- Turns the hollow input of a reducer at a robot's base, with cables passing through the middle.
- Driven by a pinion of module 2.5 with 24 teeth, 20° involute, 150 mm from the gear's axis.
- Ratio wanted: 4 to 1.
- Sits on the reducer's input: a 108 mm pilot, a flange face 150 mm across, and six M8 threads on a 132 mm circle.
- Motor torque 28.4 N m rated, 71.6 N m peak; up to 3,000 rpm at the pinion.
- Room: a greased chamber 374 mm across, with its roof 46 mm above the flange face.
- The maker can hob teeth but can't grind them.
- 200 a year.

Four to one on a 24-tooth pinion gives 96 teeth and a 240 mm pitch circle, which also meets the 150 mm centre distance.

With no grinding, a hardened gear would keep its distortion. I take 42CrMo4 bar already quenched and tempered to 300 HB, turn it, grind the bore, and hob the teeth last. Nothing is heated afterwards.

The peak puts 71.6 / 0.030 = 2,390 N on a tooth. Over a face of 26 mm the basic contact stress is 475 × √(2,390 / (26 × 60) × 1.25) ≈ 660 MPa, before load factors. This steel bears about 770, so the face shouldn't be narrower.

The gear is a flat ring with a 108.04 mm bore that slips onto the pilot. Six 9 mm holes take the screws. At 20 kN each and a friction of 0.15 they hold 1.2 kN m, against 286 N m. Their heads end 12 mm below the roof, so they need no counterbores.

The model, in CadQuery:

```python
"""J1 gear."""

import math
import cadquery as cq

CLEARANCE = {3: 3.4, 4: 4.5, 5: 5.5, 6: 6.6, 8: 9, 10: 11, 12: 13.5, 16: 17.5, 20: 22}
LEAD_IN = 0.6
SLIP = 0.04  # play of a pilot

# Involute spur teeth; the backlash is one gear's share.
module = 2.5
teeth = 96
width = 26
backlash = 0.08
radius = module * teeth / 2
tip = module * (teeth + 2)

bore = 108 + SLIP
hole_count = 6
hole_circle = 132


def polar(radius, degrees):
    return radius * math.cos(math.radians(degrees)), radius * math.sin(math.radians(degrees))


def roll(r):
    a = math.acos(min(1, base / r))
    return math.degrees(math.tan(a) - a)


def half(r):
    """The half angle of a tooth gap at any radius."""
    return 90 / teeth + math.degrees(backlash / 2 / radius) - roll(radius) + roll(r)


# For involute teeth of 20 degrees: the base, root and top radius of a gap
base = radius * math.cos(math.radians(20))
root = radius - 1.25 * module
top = tip / 2 + 0.3

blank = (
    cq.Workplane("XY")
    .circle(tip / 2)
    .circle(bore / 2)
    .extrude(width)
    .edges("%CIRCLE")
    .chamfer(LEAD_IN)
    .faces(">Z")
    .workplane(origin=(0, 0, width))
    .polarArray(hole_circle / 2, 180 / hole_count, 360, hole_count)
    .hole(CLEARANCE[8])
)

# Cuts the gaps; a tooth stands on +X.
radii = [root + (top - root) * (k / 5) ** 1.5 for k in range(6)]
right = [polar(r, -half(r)) for r in radii]
left = [polar(r, half(r)) for r in reversed(radii)]
gap = (
    cq.Workplane("XY")
    .moveTo(*right[0])
    .spline(right[1:], includeCurrent=True)
    .lineTo(*left[0])
    .spline(left[1:], includeCurrent=True)
    .close()
    .extrude(width)
    .val()
)
gaps = (
    cq.Workplane("XY")
    .polarArray(0, 180 / teeth, 360, teeth)
    .eachpoint(lambda loc: gap.moved(loc))
)

result = blank.cut(gaps)
```
